A wheeled lifting machine stands on a cross of legs, and this leg runs from the side of the long through leg outward. From the machine's centre and the floor: the through leg's side is 25 mm out, the base plate's underside is 260 mm up and its corner ends 400 mm out, and a castor pad lies under the leg at 170 mm up, 810 mm out. An extension 40 mm wide and 80 high slides inside it, under a 1.5 mm bearing shim at the outer end, and an M10 screw from below, 675 mm out, clamps it. Fully out, the extension's jack pushes up with 2.5 kN at 1,465 mm. Pushed home, the jack's foot comes in to 925 mm. The machine works indoors; 80 legs a year.

The leg is both a beam and the guide for the extension, so a rectangular tube does the whole job with a saw and one drilled hole. The plates above and below fix its height at 90 mm. A 4 mm wall leaves 82 mm inside: 80 for the extension, 1.5 for the shim and 0.5 of play. The width of 50 leaves 1 mm on each side.

The worst bending is where the base plate ends: 2.5 kN × 1,065 mm = 2.7 kN m on about 23,500 mm³, or 113 MPa. S355 gives a factor of three there.

The tube is 870 mm long and ends 895 mm out, 30 mm short of the retracted foot. The clamp screw's 11 mm hole goes through the bottom wall only.

The model, in build123d:

```python
"""Short leg. x runs outward from the machine's centre; z = 0 is the tube's mid-height, 215 mm above the floor."""

from build123d import *

LEG_W, LEG_H, LEG_WALL, LEG_R, LEG_END = 50, 90, 4, 6, 895
CLAMP_AT = 675
LEG_WAY_D = 20
CLEAR = {3: 3.4, 4: 4.5, 5: 5.5, 6: 6.6, 8: 9, 10: 11, 12: 13.5, 16: 17.5}
UP = (0, 0, 1)
DOWN = (0, 0, -1)
EAST = (1, 0, 0)
LOW = (Align.CENTER, Align.CENTER, Align.MIN)


def toward(point, way, x=None):
    """A place whose z axis points that way."""
    return Plane(origin=point, x_dir=x, z_dir=way).location


def drill(d, depth, points, way=DOWN, tip=False):
    with Locations(*[toward(p, way) for p in points]):
        Cylinder(d / 2, depth, align=LOW, mode=Mode.SUBTRACT)
        if tip:
            with Locations((0, 0, depth)):
                Cone(d / 2, 0, 0.3 * d, align=LOW, mode=Mode.SUBTRACT)


def box_tube(w, h, wall, r, start):
    """The section of a hollow bar that runs along x."""
    with BuildSketch(Plane.YZ.offset(start)) as tube:
        RectangleRounded(w, h, r)
        RectangleRounded(w - 2 * wall, h - 2 * wall, r - wall, mode=Mode.SUBTRACT)
    return tube.sketch


start = LEG_W / 2
clamps = (CLAMP_AT,)
ways = ()

with BuildPart() as leg:
    extrude(box_tube(LEG_W, LEG_H, LEG_WALL, LEG_R, start), LEG_END - start, dir=EAST)
    drill(CLEAR[10], LEG_WALL, [(x, 0, -LEG_H / 2) for x in clamps], UP)
    for x, side in ways:
        drill(LEG_WAY_D, LEG_WALL, [(x, side * LEG_W / 2, 0)], (0, -side, 0))

result = leg.part
```
